A carriage runs along an aluminium beam on grooved rollers. Your part is the round track they run on.

Datum: the track's axis at mid-beam. The rollers are made for a 20 mm round and run above and below it. They touch it at points 5 mm in front of and behind the axis, and 8.66 mm above and below it. The beam holds the track from behind in a 120° vee. On the vee's centre line are eight M5 threads, 300 mm apart about the middle. Their places are held within a 0.7 mm zone, and yours can be too. They are drilled through a bushed master strip, which serves for your part as well.

Plates close the beam's ends 2,250 mm apart. A clamped end stop reaches 1,118.5 mm from the middle. A drive wheel and its counter roller pinch the track with 1.8 kN. Expect spray and garnet. Make 200 a year.

Hard rollers under a pinch of 1.8 kN need a hard, true surface. Shafting sold hardened, ground to h6 and hard chromed gives that without grinding of our own. I cut it to 2,240 mm: long enough for the end stop, with 5 mm free at each end.

The screws go in from the front. The holes are 6.5 mm for M5, 1.5 wider than the screw, because two position zones of 0.7 can add up to 1.4. The vee locates the track, so the loose holes themselves do no harm. The countersunk heads have no such play: with both zones used up, a thread lies 0.7 mm off its countersink, and the head would bear on one side and bend the screw. So track and beam must be drilled through the same bushed strip, at one temperature. Its errors are then the same in both, and all the heads seat.

The countersinks let the heads lie 1.8 mm under the crown. Their edges reach 5.65 mm above and below the axis, while the rollers touch at 8.66, so the running lines stay whole. At the back the hole's edge is 1.75 mm clear of the vee's contact lines.

The holes are drilled with carbide, which copes with the hard skin.

The model, in build123d:

```python
"""Beam way."""

from build123d import *

WAY_D = 20
WAY_PITCH = 300
WAY_SINK = 1.8  # the screw heads lie this far under the way's crown
WAY_SCREW = 5
WAY_SCREW_PLAY = 1.5
Y_WAY_L, Y_WAY_SCREWS = 2240, 8
PX = (1, 0, 0)
PY = (0, 1, 0)
UNDER = (Align.CENTER, Align.CENTER, Align.MAX)


def row(pitch, count):
    return [(k - (count - 1) / 2) * pitch for k in range(count)]


def facing(out, spots):
    """Places whose z points along out."""
    return [Plane(spot, x_dir=PY if out[0] else PX, z_dir=out).location for spot in spots]


def drill(d, out, spots, depth):
    with Locations(*facing(out, spots)):
        Cylinder(d / 2, depth, align=UNDER, mode=Mode.SUBTRACT)


def sink(d, out, spots):
    with Locations(*facing(out, spots)):
        Cone(0, d / 2, d / 2, align=UNDER, mode=Mode.SUBTRACT)


WAY_HOLE = WAY_SCREW + WAY_SCREW_PLAY
BEAM_WAY_U = row(WAY_PITCH, Y_WAY_SCREWS)


def way_bar(length):
    with BuildPart() as bar:  # shafting as sold: hardened, ground to h6 and hard chromed
        Cylinder(WAY_D / 2, length, rotation=(0, 90, 0))
    return bar.part


length = Y_WAY_L
stations = BEAM_WAY_U

spots = [(u, WAY_D / 2, 0) for u in stations]
with BuildPart() as way:
    add(way_bar(length))
    drill(WAY_HOLE, PY, spots, WAY_D)
    sink(2.24 * WAY_SCREW + 2 * WAY_SINK, PY, spots)

result = way.part
```
